- Carries a limit switch on the front of a spindle housing, under a turning plate.
- Housing: steel tube, 160 mm outside; the block is welded to it. A weld joint runs round the tube 52 mm above the tilt axis and must stay clear.
- The switch's roller must run 150 mm from the spindle axis. The roller sits 39.4 mm in front of the switch's back.
- Switch: 40 mm wide, fixed by four M5 × 25 screws with 18 mm of grip, 15 mm either side of centre, at 19 mm below and 41 mm above the tilt axis.
- Load: a light plunger spring, and knocks.
- Spatter and dust.
- 60 a year.

The roller's path fixes the mounting face at 150 − 39.4 = 110.6 mm from the spindle axis, about 31 mm off the tube. A solid block of S235 fills that gap with one sawn piece of flat bar. A bent bracket could be knocked out of line, and the zero position with it.

A flat back would rock on the round tube. A groove 30 mm wide and 2 mm deep lets its two edges sit on the tube, 78.6 mm from the axis, with the crown free between them. That makes the block 32 mm thick.

It is 45 mm wide, slightly more than the switch, and 80 mm long to take the screws' 60 mm spacing. Its top ends 2 mm below the tube's weld joint. The M5 threads are 10 mm deep for 7 mm of screw, and are tapped after welding.

The part in CadQuery (millimetres):

```python
"""Switch block. Y runs up from its foot, 30 mm below the tilt axis; Z runs out from its grooved back to the switch's face."""

import cadquery as cq

BLOCK_W, BLOCK_T, BLOCK_FOOT, BLOCK_TOP, BLOCK_GROOVE, BLOCK_GROOVE_DEPTH = 45, 32, -30, 50, 30, 2
SWITCH_SCREWS = [(x, z) for z in (-19, 41) for x in (-15, 15)]
BLOCK_HOLES, BLOCK_THREAD = [(x, z - BLOCK_FOOT) for x, z in SWITCH_SCREWS], 10
width = BLOCK_W
length = BLOCK_TOP - BLOCK_FOOT
thickness = BLOCK_T
groove = BLOCK_GROOVE
depth = BLOCK_GROOVE_DEPTH
holes = BLOCK_HOLES
thread = 5
thread_depth = BLOCK_THREAD + 3

result = (
    cq.Workplane("XY")
    .box(width, length, thickness, centered=(True, False, False))
    .cut(cq.Workplane("XY").box(groove, length, depth, centered=(True, False, False)))
    .copyWorkplane(cq.Workplane("XY", origin=(0, 0, thickness)))
    .pushPoints(holes)
    .circle(thread / 2)
    .cutBlind(-thread_depth)
)
```
